- The tool face of a palletizing robot's wrist; 60 a year.
- Below: grippers to ISO 9409-1-100-6-M8. That is a flat face with a 63 H7 centring recess, six M8 threads on a 100 mm circle and one 8 mm dowel on the same circle. Customers change grippers, so the threads see repeated use.
- Above: an aluminium neck, open downwards, with a rim of 125 mm outside and 86 mm bore, 12 mm thick. The rim can be tapped. Above the rim the neck narrows to 100 mm.
- The neck's inside is reached only while this part is off.
- Load: 1,000 N down, up to 240 N·m of twist, and up to 600 N·m of tilt if the slide that carries the wrist runs into its end stop at full speed.
- Nothing may stand out of the tool face but the dowel.

Repeated gripper changes decide the material: M8 threads last longer in C45 than in aluminium. The flange is a 125 mm disc, 16 mm thick, turned so that the 63 mm recess and the 3 mm spigot into the neck's bore share one axis.

Above the rim the neck leaves only 12.5 mm for screw heads, so the screws go in from the tool face. Twelve M6 screws on a 112 mm circle sit in counterbores 6.5 mm deep. In a hard stop the most loaded one sees about 4 × 600 / (12 × 0.112) = 1,800 N, far below its preload.

The M6 circle is turned by 15° against the M8 threads, which leaves over 5 mm between the holes. The counterbores come within 1 mm of the rim; that is the price of fitting both circles on 125 mm. The flange is zinc plated.

The model, in CadQuery:

```python
"""Wrist flange."""

import math
import cadquery as cq


def polar(r, angle):
    return r * math.cos(math.radians(angle)), r * math.sin(math.radians(angle))


def bolt_circle(d, count, start=0):
    return [polar(d / 2, start + 360 * k / count) for k in range(count)]


CLEAR = {3: 3.4, 4: 4.5, 5: 5.5, 6: 6.6, 8: 9, 10: 11, 12: 13.5, 16: 17.5}  # ISO 273, medium
COUNTERBORE = {6: (11, 6.5), 8: (15, 9), 16: (26, 17)}
SMALL_SEAT = 8
LEAD = 0.5  # lead-in on seats, spigots and shaft ends
RUN = 0.1  # off the spigot's diameter, so that it slips into the neck's bore
NECK_BORE = 86
NECK_SCREWS = bolt_circle(112, 12, 15)
SPIGOT_H = 3
FLANGE_D, FLANGE_T, FLANGE_BORE = 125, 16, 50
TOOL_RECESS, TOOL_SCREWS, TOOL_DOWEL = (63, 6.5), bolt_circle(100, 6, 30), [(50, 0)]  # ISO 9409-1-100-6-M8: a flat face with a 63 H7 recess

# Half the section, as (radius, z) corners with the lead-ins drawn in
SPIGOT_R = (NECK_BORE - RUN) / 2
RECESS_R, RECESS_H = TOOL_RECESS[0] / 2, TOOL_RECESS[1]
FLANGE_OUTLINE = [
    (FLANGE_BORE / 2, FLANGE_T + SPIGOT_H),
    (SPIGOT_R - LEAD, FLANGE_T + SPIGOT_H),
    (SPIGOT_R, FLANGE_T + SPIGOT_H - LEAD),
    (SPIGOT_R, FLANGE_T),
    (FLANGE_D / 2, FLANGE_T),
    (FLANGE_D / 2, LEAD),
    (FLANGE_D / 2 - LEAD, 0),
    (RECESS_R + LEAD, 0),
    (RECESS_R, LEAD),
    (RECESS_R, RECESS_H),
    (FLANGE_BORE / 2, RECESS_H),
]

# The tool face, seen from below: holes run up into the flange
tool_face = cq.Workplane(cq.Plane(origin=(0, 0, 0), xDir=(1, 0, 0), normal=(0, 0, -1)))

flange = (
    cq.Workplane("XZ")
    .polyline(FLANGE_OUTLINE)
    .close()
    .revolve(360, (0, 0, 0), (0, 1, 0))
    .copyWorkplane(tool_face)
    .pushPoints(NECK_SCREWS)
    .cboreHole(CLEAR[6], *COUNTERBORE[6])
    .copyWorkplane(tool_face)
    .pushPoints(TOOL_SCREWS)
    .hole(8)
    .copyWorkplane(tool_face)
    .pushPoints(TOOL_DOWEL)
    .cskHole(8, 8 + 2 * LEAD, 90, depth=SMALL_SEAT)
)

result = flange
```
